The ball screw of the robot's lift is held at its foot by two angular contact bearings, 10 × 26 × 8 mm each, stacked. This part holds them to the spine.

Take as datum the 4 mm dowel that stands 4.5 mm out of the spine's flat, upright face. The screw is vertical, 21 mm in front of that face and in line with the dowel. The lower bearing's underside lies 7 mm below the dowel's centre. A 0.5 mm shim lies on top of the pair, under a cover with four M3 screws at 22 mm (along the face) × 26 mm. The spine has a 5.5 mm hole 19 mm either side of the dowel, reached from behind.

At peak the screw pushes or pulls with 1.4 kN. Room is 60 mm wide and ends 26 mm in front of the screw's axis. Go no lower than 10 mm under the dowel, as a lock nut is turned there. Dry and greased, 200 a year.

What matters here is that the bearing seat stands true to the spine, or the screw would bind. I mill the block from 6061-T6, with the outline and the seat in one set-up. It is 58 mm wide, 40 mm deep and 19 mm high.

The seat is 26 mm across and 16.5 mm deep, for two bearings and the shim. Under it a lip 2.5 mm thick, with a 22 mm bore, carries the outer rings. At 1.4 kN it sees 1400 / (π × 26 × 2.5) = 7 MPa in shear.

The dowel takes the thrust. The screws keep the block from tipping, with 1400 × 21 / 9.5 / 2 = 1,550 N each. Its hole in the back is 5.5 mm deep, and the pressure in it is about 1400 / (4 × 4.5) = 78 MPa, which 6061-T6 bears. The two M5 threads lie beside the seat, 3.5 mm clear of it, so they can be 13.5 mm deep.

Four M3 threads in the top take the cover.

CAD program (build123d, mm):

```python
"""Thrust block. Z is up; the origin is on the screw's axis, at the block's underside.

The spine's face is at y = -21, and the dowel's centre line at x = 0, z = 9.5.
CHANNEL_FLOOR, SCREW_Y and THRUST_Z are places in the whole robot.
"""

from build123d import *

PITCH = {2: 0.4, 2.5: 0.45, 3: 0.5, 4: 0.7, 5: 0.8, 6: 1, 10: 1}
LEAD_IN = 0.5
CHANNEL_FLOOR = -93
SCREW_Y = -72
THRUST_Z = 31.5
THRUST_LIP = 2.5
THRUST_BEARING = (10, 26, 8)
THRUST_SHIM = (19, 26, 0.5)
THRUST_H = THRUST_LIP + 2 * THRUST_BEARING[2] + THRUST_SHIM[2]
BEARING_BLOCK_W = 58
BEARING_BLOCK_SCREW_X = 19
UP = (0, 0, 1)
FRONT = (0, -1, 0)
STAND, HANG = (Align.CENTER, Align.CENTER, Align.MIN), (Align.CENTER, Align.CENTER, Align.MAX)
CUT = Mode.SUBTRACT


def corners(width, depth, centre=(0, 0)):
    return [(centre[0] + i * width / 2, centre[1] + j * depth / 2) for i in (-1, 1) for j in (-1, 1)]


def moved(points, by):
    return [(x + by[0], y + by[1]) for x, y in points]


def seat(point, way):
    """A place on a face, with its z pointing out of the metal."""
    return Location(Plane(origin=point, z_dir=way))


def on(points, z, way=UP):
    return [seat((x, y, z), way) for x, y in points]


def on_wall(points, y, way):
    return [seat((x, y, z), way) for x, z in points]


BEARING_BLOCK_SCREWS = [(side * BEARING_BLOCK_SCREW_X, THRUST_Z + THRUST_H / 2) for side in (-1, 1)]
THRUST_COVER_HOLES = corners(22, 26)


def disc(d, z0, z1, at=((0, 0),), mode=Mode.ADD):
    with Locations(*[(x, y, z0) for x, y in at]):
        Cylinder(d / 2, z1 - z0, align=STAND, mode=mode)


def block(xs, ys, zs, mode=Mode.ADD):
    with Locations((xs[0], ys[0], zs[0])):
        Box(xs[1] - xs[0], ys[1] - ys[0], zs[1] - zs[0], align=Align.MIN, mode=mode)


def across(width, middle=0):
    return middle - width / 2, middle + width / 2


def drill(seats, d, depth, point=False):
    with Locations(*seats):
        Cylinder(d / 2, depth, align=HANG, mode=CUT)
        if point:
            with Locations((0, 0, -depth)):
                Cone(0, d / 2, 0.3 * d, align=HANG, mode=CUT)


def tap(seats, thread, depth, run_out=3):
    """A blind thread, with its core hole so many pitches deeper."""
    drill(seats, thread, depth)
    drill(seats, thread - PITCH[thread], depth + run_out * PITCH[thread], point=True)


def lead_in(d, z, way=UP, at=((0, 0),)):
    with Locations(*on(at, z, way)):
        Cone(d / 2, d / 2 + LEAD_IN, LEAD_IN, align=HANG, mode=CUT)


back = CHANNEL_FLOOR - SCREW_Y
with BuildPart() as housing:
    block(across(BEARING_BLOCK_W), (back, 19), (0, THRUST_H))
    tap(on_wall(moved(BEARING_BLOCK_SCREWS, (0, -THRUST_Z)), back, FRONT), 5, 13.5)
    disc(THRUST_BEARING[1], THRUST_LIP, THRUST_H, mode=CUT)
    disc(THRUST_BEARING[1] - 4, 0, THRUST_LIP, mode=CUT)
    lead_in(THRUST_BEARING[1], THRUST_H)
    tap(on(THRUST_COVER_HOLES, THRUST_H), 3, 8)
    drill(on_wall([(0, THRUST_H / 2)], back, FRONT), 4, 5.5, point=True)  # the dowel that takes the lift's weight

result = housing.part
```
